Two folding blades of a drone's propeller are joined to the motor by this part. Datum: the motor's top face and axis.

- Motor: a spigot 27.95 across and 5 high, and four M5 threads on a 40 circle. Beyond radius 26 its top lies 6 lower.
- Blade pivots 50 from the axis on either side. Each blade has a round eye, 48 across and 15 thick, between 1 mm friction washers 46 across.
- Pivot bolts come from below, with a ground 9.96 shank and a head 17 across flats and 5 high. Blades are changed from above with pliers and one spanner.
- A 5 mm plate over the blades ties the bolts together. It has 10 mm holes over the four motor screws and must rest on the washers alone, never be clamped by those screws.
- At full speed a blade pulls 6 kN and bends its root with 66 N m.
- 480 a year.

Bending at the blade roots governs, so I mill the hub from 7075-T6. Its arms are 46 wide, like the washers, and 10 thick.

Each bolt head lies in a pocket 17.3 wide and 2 deep and can't turn, so the nut on top needs only one spanner once its split pin is out. The head then hangs 3 mm below the arm, within the 6 mm of room. The pocket's edge is the weakest section: 66,000 / 605 + 6,000 / 425 = 123 MPa, far below what 7075 bears.

A 51 x 40 block stands between the blades and ends half a millimetre from their eyes. On it rise four bosses of 9.5, up to 33. The tie plate lies from 27 to 32, so the motor's screws press on the bosses and the plate floats round them. The washers are then clamped by the pivot bolts alone.

A 28 mm bore centres the hub on the motor's spigot. A 1 mm fillet runs round the block's foot.

CAD program (build123d, mm):

```python
"""Hub."""

import math
from build123d import *

CLEAR = {3: 3.4, 4: 4.5, 5: 5.5, 6: 6.6}  # clearance holes
PIVOT, HUB_W, HUB_BLOCK, HUB_T, HUB_CAP_T, HUB_SCREWS, HUB_PILOT = 50, 46, (51, 40), 10, 5, 40, 28
HUB_FILLET = 1
HUB_BOSS = 9.5
HUB_CAP_FLOAT = 1
BLADE_ROOT_T = 15
PIVOT_D = 10
WASHER_T = 1
BOLT_POCKET = (22, 17.3, 2)
HUB_H = HUB_T + BLADE_ROOT_T + 2 * WASHER_T
HUB_SEAT = HUB_H + HUB_CAP_T + HUB_CAP_FLOAT


def ring(d, count, start=0):
    return [(d / 2 * math.cos(a), d / 2 * math.sin(a)) for a in (math.radians(start + 360 * k / count) for k in range(count))]


HUB_SPOTS, PIVOT_SPOTS = ring(HUB_SCREWS, 4, 45), ring(2 * PIVOT, 2)


def holes(*groups):
    """The round holes of a flat piece, from (spots, diameter) pairs."""
    return [Pos(x, y) * Face(Wire.make_circle(d / 2)) for spots, d in groups for x, y in spots]


def hub_outline():
    with BuildSketch(mode=Mode.PRIVATE) as outline:
        SlotCenterToCenter(2 * PIVOT, HUB_W)
    return outline.sketch


def hub_block():
    with BuildSketch(mode=Mode.PRIVATE) as block:
        RectangleRounded(*HUB_BLOCK, 2)
    return block.sketch


def bolt_pockets():
    with BuildSketch(mode=Mode.PRIVATE) as pockets:
        with Locations(*PIVOT_SPOTS):
            RectangleRounded(*BOLT_POCKET[:2], 4.5)
    return pockets.sketch


with BuildPart() as hub:
    extrude(hub_outline(), amount=HUB_T)
    extrude(hub_block(), amount=HUB_H - HUB_CAP_FLOAT)
    fillet(hub.faces().filter_by(Axis.Z).sort_by(Axis.Z)[1].inner_wires()[0].edges(), HUB_FILLET)
    extrude(holes((HUB_SPOTS, HUB_BOSS)), amount=HUB_SEAT)
    extrude(holes((HUB_SPOTS, CLEAR[5]), (PIVOT_SPOTS, PIVOT_D), ([(0, 0)], HUB_PILOT)), amount=HUB_SEAT, mode=Mode.SUBTRACT)
    extrude(bolt_pockets(), amount=BOLT_POCKET[2], mode=Mode.SUBTRACT)

result = hub.part
```
